- Holds a push-to-reset breaker behind the rear wall of a bench supply, so that its button comes through the wall.
- Datum, mm: y forward from the wall's outside, z up from the floor's top, x from the button's axis.
- Wall: 1.5 thick, with a 9 hole at z 18.
- Breaker: M8 neck, 7 long, pointing rearward from a seat at y 6. Its body is 28 wide, 14 high and 28 deep. The neck's nut is 2 thick and 11 across flats.
- Floor: 1.5 thick, two M3 × 6 screws from below at x ±6.5, y 20.
- Load: a thumb push of 15 N on the button, forward.
- Indoors, dry. 2,000 yearly.

The push acts 18 mm above the floor, so the bracket is an angle with a long foot: 28 mm forward, under the breaker's body. I cut it from 2 mm DC01 steel by laser, bend it once and plate it with zinc.

The upright stands at y 4 to 6. That seats the breaker where it is wanted and leaves 2.5 mm to the wall for the 2 mm nut. Its 8.2 mm hole centres the neck in the wall's hole.

The foot has two 4.2 mm holes for clinch nuts, since the screws come from below and nobody can hold a loose nut under the breaker. These holes make the weakest section: 15 × 18 = 270 N·mm on 17.6 mm of width gives 23 MPa at most, far below yield. The width of 26 mm keeps the bracket within the breaker's own width.

The model, in build123d:

```python
"""Breaker bracket, placed as in the case: the button's axis is at x = -79.5 and the floor's top at z = 9.5; y = 0 is the wall's outside."""

from build123d import *

SHEET = 1.5
FOOT_H = 8
FLOOR = FOOT_H + SHEET
CLINCH_HOLE = 4.2
BREAKER_X = -79.5
BREAKER_Z = 27.5
BRACKET_T, BRACKET_W, BRACKET_Y, BRACKET_END, BRACKET_TOP, NECK_HOLE = 2, 26, 4, 32, 36, 8.2
BRACKET_SCREWS = [(BREAKER_X + dx, 20) for dx in (-6.5, 6.5)]


def bent_section(outside, radius, thickness):
    """Section of a bent sheet, whose metal lies left of its outside line."""
    with BuildSketch() as section:
        with BuildLine():
            FilletPolyline(*outside, radius=radius + thickness)
            offset(amount=thickness, side=Side.LEFT)
        make_face()
    return section.sketch


with BuildPart() as bracket:
    with BuildSketch(Plane.YZ.offset(BREAKER_X)):
        add(bent_section([(BRACKET_Y, BRACKET_TOP), (BRACKET_Y, FLOOR), (BRACKET_END, FLOOR)], BRACKET_T, BRACKET_T))
    extrude(amount=BRACKET_W / 2, both=True)
    with BuildSketch(Plane.XZ.offset(-BRACKET_Y)):
        with Locations((BREAKER_X, BREAKER_Z)):
            Circle(NECK_HOLE / 2)
    extrude(amount=-BRACKET_T, mode=Mode.SUBTRACT)
    with BuildSketch(Plane.XY.offset(FLOOR)):
        with Locations(BRACKET_SCREWS):
            Circle(CLINCH_HOLE / 2)
    extrude(amount=BRACKET_T, mode=Mode.SUBTRACT)

result = bracket.part
```
